A humanoid's head turns on one actuator and nods on a second. The post stands on the first and holds the second. Origin: centre of the yaw actuator's flange; x sideways, z up.

- Yaw flange: 26 mm across, four M3 threads on an 18 mm circle (first at 45°), 10 N m peak.
- Nod actuator: 40 mm in diameter, axis along x at z = 41. Its end face lies at x = 24 and has four M3 threads on a 30 mm circle (first at 45°); 10 N m peak.
- The head's free side runs on a ball bearing, 17 × 26 × 5 mm, on the same axis from x = 31 to 36. The post carries its inner ring.
- The head's strut turns beyond x = 31.
- Head: about 1.2 kg.
- Indoors; 100 a year.

Both nod bearings should share one piece, or the head will bind. So the post is an L milled from a 6061 block: a 5 mm foot on the yaw flange and a 6 mm upright beside the actuator.

The upright is 30 mm wide and opens into a 42 mm disc that covers the actuator's end. At the full 10 N m of nod its section sees 10,000 / (6 × 30² / 6) = 11 MPa, and the same torque in yaw twists it at about 32 MPa; 6061 stands far more. The four screws sink 3 mm into the disc, since the strut passes only 1 mm away.

On the disc's outer side stands the bearing's journal, 17.01 mm for a light press. A collar 1 mm high and 19.5 mm across spaces the inner ring off the plate and touches nothing else. A 12 mm bore runs through journal and disc. The foot's free corners are rounded.

The model, in FreeCAD:

```python
"""Neck post. On the yaw actuator's flange; the pitch actuator hangs on its upright."""

import math
import FreeCAD as App
import Part
from FreeCAD import Vector

NECK_RISE = 41
CLEAR = {2: 2.4, 2.5: 2.9, 3: 3.4, 4: 4.5, 5: 5.5, 6: 6.6}  # ISO 273 medium
COUNTERBORE = {2: 4.4, 2.5: 5.2, 3: 6.2, 4: 7.5, 5: 9.5}
BEARINGS = {"6801": (12, 21, 5), "6803": (17, 26, 5), "6804": (20, 32, 7), "6808": (40, 52, 7)}
SNUG = 0.01
SERVO_OUT = 48
SERVO_PCD = 30
SERVO_HUB_PCD = 18


def spot(axis, point, along):
    """A point of the sketch across that axis, in space."""
    u, v = point
    return Vector(*{"x": (along, u, v), "y": (u, along, v), "z": (u, v, along)}[axis])


def polar(radius, angle, about=(0, 0)):
    return about[0] + radius * math.cos(math.radians(angle)), about[1] + radius * math.sin(math.radians(angle))


def circle(pcd, count, start=None, about=(0, 0)):
    return [polar(pcd / 2, (180 / count if start is None else start) + k * 360 / count, about) for k in range(count)]


def upright(d, width, rise, radius, a, b):
    """A disc on a panel, with a cutter's radius in the inside corners."""
    u = width / 2 + radius
    v = rise - math.sqrt((d / 2 + radius) ** 2 - u ** 2)
    angle = math.degrees(math.atan2(rise - v, u))
    centre = (0, rise)

    def at(point):
        return spot("x", point, a)

    foot_right, foot_left = at((width / 2, 0)), at((-width / 2, 0))
    side_right, side_left = at((width / 2, v)), at((-width / 2, v))
    disc_right, disc_left = at(polar(d / 2, -angle, centre)), at(polar(d / 2, 180 + angle, centre))
    wire = Part.Wire([
        Part.LineSegment(foot_left, foot_right).toShape(),
        Part.LineSegment(foot_right, side_right).toShape(),
        Part.Arc(side_right, at(polar(radius, 180 - angle / 2, (u, v))), disc_right).toShape(),
        Part.Arc(disc_right, at((0, rise + d / 2)), disc_left).toShape(),
        Part.Arc(disc_left, at(polar(radius, angle / 2, (-u, v))), side_left).toShape(),
        Part.LineSegment(side_left, foot_left).toShape(),
    ])
    return Part.Face(wire).extrude(Vector(b - a, 0, 0))


def cylinders(axis, points, d, a, b):
    return [Part.makeCylinder(d / 2, b - a, spot(axis, p, a), spot(axis, (0, 0), 1)) for p in points]


def bosses(shape, axis, points, d, a, b):
    return shape.fuse(cylinders(axis, points, d, a, b))


def holes(shape, axis, points, d, a, b):
    return shape.cut(cylinders(axis, points, d, a, b))


def screw_holes(shape, axis, points, size, far, seat, mouth):
    """Clearance holes from far to the head's seat, counterbored from there to the mouth."""
    shape = holes(shape, axis, points, CLEAR[size], far, seat)
    return holes(shape, axis, points, COUNTERBORE[size], seat, mouth)


face, bore = SERVO_OUT / 2, BEARINGS["6803"][0]

post = Part.makeBox(face + 6 + 15, 30, 5, Vector(-15, -15, 0))
corners = [e for e in post.Edges if e.BoundBox.ZLength > 4 and abs(e.CenterOfMass.x + 15) < 0.01]
post = post.makeFillet(14, corners)
post = post.fuse(upright(42, 30, NECK_RISE, 8, face, face + 6))
post = bosses(post, "x", [(0, NECK_RISE)], bore + 2.5, face + 6, face + 7)
post = bosses(post, "x", [(0, NECK_RISE)], bore + SNUG, face + 7, face + 12)
post = post.removeSplitter()
post = holes(post, "x", [(0, NECK_RISE)], 12, face, face + 12)
post = screw_holes(post, "x", circle(SERVO_PCD, 4, about=(0, NECK_RISE)), 3, face, face + 3, face + 6)
post = holes(post, "z", circle(SERVO_HUB_PCD, 4), CLEAR[3], 0, 5)

result = post.removeSplitter()
Part.show(result)
```
